A drone's compass mast folds down for transport. This is the fixed half of its hinge.
- Datum: the pivot axis. The mounting face is 32.3 mm below it, with two M3 screws from beneath, 5 mm to either side of the centre.
- The moving half is 9 mm thick. Its flat faces lie 7 mm from the pivot: below it when upright, and below it again when folded by 90°. The corner between them is rounded about the pivot, with a 7 mm radius, so that it can turn. Both positions need a positive stop.
- An M4 pivot screw with a 12 mm disc spring at each end squeezes the joint with 480 N. The joint must hold 0.6 N m by friction and keep its grip as the faces wear.
- Someone will push the mast with 10 N, 209 mm above the pivot.
- 12 a year, outdoors and in dust.

A fork gives two friction faces from one squeeze, and its floor can serve as both stops. I mill it from 6061 aluminium, 17 x 14 mm, with a slot 9.04 mm wide whose floor is 7 mm below the pivot.

The cheeks are 2.5 mm thick, and that would be a trap: with only 7 mm of free length each, closing the 0.04 mm of play between them would take about 260 N, over half of what the springs give. So a 5 mm wide relief goes 9 mm deeper along one cheek. With 16 mm free it closes for less than 45 N, and nearly all the spring force reaches the joint, also as it wears. The other cheek stays stiff and keeps the mast in line. The friction torque, estimated at 1.4 N m, is still to be tested.

The remaining floor, 4 mm wide, takes the stop load, at most 10 x 209 / 7 = 299 N. A 9 mm hole saves weight above the screw threads, which are 8 mm deep.

The part in FreeCAD (millimetres):

```python
"""Mast foot, drawn with the pivot along z through the origin and the upright mast along +y. A fork that two disc springs squeeze on the knuckle; its floor stops the mast upright and folded."""

import FreeCAD as App
import Part
from FreeCAD import Vector

PLATE_T, ROOF_T = 1.2, 1.5
DECK_GAP = 16  # from the centre line of the drone's arms, where heights start, to each plate of its frame
PLATE_OUT = DECK_GAP + PLATE_T
M3 = 3
BAY_H = 60
POST_THREAD = 8
SENSOR_Z = PLATE_OUT + BAY_H
SENSOR_TOP = SENSOR_Z + ROOF_T
PIVOT_Z = 114
KNUCKLE_W = 14
KNUCKLE_T = 9
FORK_GAP = KNUCKLE_T + 0.04
MAST_FOOT_W = 17
MAST_FOOT_T = 14
MAST_EAR_TOP = 7
MAST_SCREW_X = 5
MAST_WINDOW = (-15.5, 9)
PIVOT_BORE = 4.1
FORK_RELIEF = (5, 9)  # lets one cheek follow the knuckle as it wears
MAST_BASE_T = 3


def block(x0, x1, y0, y1, z0, z1):
    """A box between those faces."""
    return Part.makeBox(x1 - x0, y1 - y0, z1 - z0, Vector(x0, y0, z0))


MAST_FOOT_H = PIVOT_Z - SENSOR_TOP - MAST_BASE_T

foot = block(-MAST_FOOT_W / 2, MAST_FOOT_W / 2, -MAST_FOOT_H, MAST_EAR_TOP, -MAST_FOOT_T / 2, MAST_FOOT_T / 2)
ear_edges = [
    e for e in foot.Edges
    if e.CenterOfMass.y > MAST_EAR_TOP - 0.01 and abs(e.CenterOfMass.x) > MAST_FOOT_W / 2 - 0.01
]
foot = foot.makeFillet(5, ear_edges)

foot = foot.cut(block(-MAST_FOOT_W, MAST_FOOT_W, -KNUCKLE_W / 2, KNUCKLE_W, -FORK_GAP / 2, FORK_GAP / 2))
foot = foot.cut(block(-MAST_FOOT_W, MAST_FOOT_W, -KNUCKLE_W / 2 - FORK_RELIEF[1], 0, FORK_GAP / 2 - FORK_RELIEF[0], FORK_GAP / 2))
foot = foot.removeSplitter()

foot = foot.cut(Part.makeCylinder(PIVOT_BORE / 2, MAST_FOOT_T + 2, Vector(0, 0, -MAST_FOOT_T / 2 - 1)))
foot = foot.cut(Part.makeCylinder(MAST_WINDOW[1] / 2, 30, Vector(0, MAST_WINDOW[0], -15)))
for x in (-MAST_SCREW_X, MAST_SCREW_X):
    base = Vector(x, -MAST_FOOT_H, 0)
    foot = foot.cut(Part.makeCylinder(M3 / 2, POST_THREAD, base, Vector(0, 1, 0)))
    foot = foot.cut(Part.makeCylinder(1.25, POST_THREAD + 2, base, Vector(0, 1, 0)))

result = foot
Part.show(result)
```
